Behind this cover at a vehicle's rear are a battery hatch, a key switch and a socket; fitters open it by hand, without tools. Measured from the vehicle's middle and the floor, it fills a gap in the painted shell that is 324 mm wide, begins 393 mm back and has 11 mm corners. Its outside must continue the shell: a wall 416 mm back at height 114, leaning in by 1 degree, rounded by 8 mm into a top that falls at 21 degrees, and curving forward beyond 120 mm from the centre line. Inside stands a flat steel skirt, its face 409 mm back, open between ±100 mm and up to 232 mm high. A ledge at height 128 can bear the door's weight. A safety edge reaches 429 mm back and must be struck well before the door. Quantity: 20 a year, for indoor use.

The outside is given by the shell, and is curved two ways. At 20 a year I print it in PA12 powder and paint it to match, which also lets lugs and bosses grow from the inside at no extra step.

The wall is 3 mm thick, with a 1 mm gap where it meets the shell. The lower edge is at 114 mm, where the door is furthest out: 416 mm, so the safety edge stands 13 mm beyond it.

Two lugs, each 30 mm wide, rest on the ledge at 128 mm and take the weight. Magnets then only have to hold the door against the skirt. Four bosses of 16 mm reach in to the skirt's face at ±108 mm, just beside the opening, where there is steel. Each has a pocket 10.4 mm across and 2 deep for a glued disc magnet. A slot of 44 x 22 mm at height 205, where the skirt behind is open, gives fingers a hold to pull it off. A man's finger is some 15 to 18 mm thick at its first joint, so it goes in with at least 4 mm to spare and hooks behind the wall; a slot 12 mm high would let in only the tip.

The model, in FreeCAD:

```python
"""Door."""

import math
import FreeCAD as App
import Part
from FreeCAD import Vector

CORNER_X, CORNER_Y = 225, 120
SHELL_R, SHELL_LOW, SHELL_TOP, SHELL_WALL, SHELL_DRAFT = 188, 28, 291, 3, 1
CROWN_R, CROWN_SLOPE, CROWN_BLEND, SHELL_EDGE = 325, 21, 80, 8
DOOR_HALF, DOOR_LOW, DOOR_SEAM, DOOR_GAP, DOOR_R = 162, 114, 393, 1, 11
SKIRT_R = 184
SERVICE_TOP = 128
GRIP_L, GRIP_W, GRIP_Z, LUG_Y, LUG_W = 44, 22, 205, 75, 30
MAGNETS = [(y, z) for y in (-108, 108) for z in (140, 210)]
WEST = Vector(-1, 0, 0)
SIDES = (-1, 1)


def rectangle(x0, x1, y0, y1, r, z):
    """A wire around a rectangle with rounded corners, at height z."""
    up = Vector(0, 0, 1)
    return Part.Wire([
        Part.makeLine(Vector(x0 + r, y0, z), Vector(x1 - r, y0, z)),
        Part.makeCircle(r, Vector(x1 - r, y0 + r, z), up, 270, 360),
        Part.makeLine(Vector(x1, y0 + r, z), Vector(x1, y1 - r, z)),
        Part.makeCircle(r, Vector(x1 - r, y1 - r, z), up, 0, 90),
        Part.makeLine(Vector(x1 - r, y1, z), Vector(x0 + r, y1, z)),
        Part.makeCircle(r, Vector(x0 + r, y1 - r, z), up, 90, 180),
        Part.makeLine(Vector(x0, y1 - r, z), Vector(x0, y0 + r, z)),
        Part.makeCircle(r, Vector(x0 + r, y0 + r, z), up, 180, 270),
    ])


def wall_radius(z):
    return SHELL_R + (SHELL_TOP - z) * math.tan(math.radians(SHELL_DRAFT))


def hull(inset=0, low=SHELL_LOW):
    """The vehicle's outer form: upright walls under a shallow cone with a flat top."""
    slope = math.radians(CROWN_SLOPE)
    knee, top, rim = CROWN_R - inset * math.tan(slope / 2), SHELL_TOP - inset, 480

    def on_wall(p):
        return abs(math.hypot(max(abs(p.x) - CORNER_X, 0), max(abs(p.y) - CORNER_Y, 0)) - wall_radius(p.z) + inset) < 0.05

    sections = []
    for z in (low, SHELL_TOP + 5):
        r = wall_radius(z) - inset
        sections.append(rectangle(-CORNER_X - r, CORNER_X + r, -CORNER_Y - r, CORNER_Y + r, r, z))
    walls = Part.makeLoft(sections, True, True)

    blend = CROWN_BLEND - inset
    t = blend * math.tan(slope / 2)
    blend_low = Vector(knee + t * math.cos(slope), 0, top - t * math.sin(slope))
    blend_mid = Vector(knee - t + blend * math.sin(slope / 2), 0, top - blend + blend * math.cos(slope / 2))
    blend_top = Vector(knee - t, 0, top)
    sides = Part.makePolygon([
        blend_top,
        Vector(0, 0, top),
        Vector(0, 0, low - 1),
        Vector(rim, 0, low - 1),
        Vector(rim, 0, top - (rim - knee) * math.tan(slope)),
        blend_low,
    ])
    profile = Part.Wire(sides.Edges + [Part.Arc(blend_low, blend_mid, blend_top).toShape()])
    crown = Part.Face(profile).revolve(Vector(0, 0, 0), Vector(0, 0, 1), 360)

    body = walls.common(crown)
    edges = [e for e in body.Edges if e.BoundBox.ZMin > DOOR_LOW and all(on_wall(p) for p in e.discretize(3))]
    return body.makeFillet(SHELL_EDGE - inset, edges)


def skin():
    return hull().cut(hull(SHELL_WALL, SHELL_LOW - 1))


half, face = DOOR_HALF - DOOR_GAP, -CORNER_X - SKIRT_R
outline = rectangle(-450, -DOOR_SEAM - DOOR_GAP, -half, half, DOOR_R - DOOR_GAP, DOOR_LOW)
part = skin().common(Part.Face(outline).extrude(Vector(0, 0, SHELL_TOP)))

seats = [Vector(face, y, z) for y, z in MAGNETS]
bosses = [Part.makeCylinder(8, 4.5, p, WEST) for p in seats]  # bosses for the magnets
part = part.fuse(bosses).removeSplitter()
part = part.cut([Part.makeCylinder(10.4 / 2, 2, p, WEST) for p in seats])

lugs = [Part.makeBox(8, LUG_W, 6, Vector(face - 4, side * LUG_Y - LUG_W / 2, SERVICE_TOP)) for side in SIDES]  # lugs that rest on the ledge
part = part.fuse(lugs).removeSplitter()

# high enough for fingers to hook behind the wall
r, a = GRIP_W / 2, (GRIP_L - GRIP_W) / 2
slot = Part.Wire([
    Part.makeLine(Vector(face, -a, GRIP_Z - r), Vector(face, a, GRIP_Z - r)),
    Part.Arc(Vector(face, a, GRIP_Z - r), Vector(face, a + r, GRIP_Z), Vector(face, a, GRIP_Z + r)).toShape(),
    Part.makeLine(Vector(face, a, GRIP_Z + r), Vector(face, -a, GRIP_Z + r)),
    Part.Arc(Vector(face, -a, GRIP_Z + r), Vector(face, -a - r, GRIP_Z), Vector(face, -a, GRIP_Z - r)).toShape(),
])
part = part.cut(Part.Face(slot).extrude(WEST * 10))

result = part
Part.show(result)
```
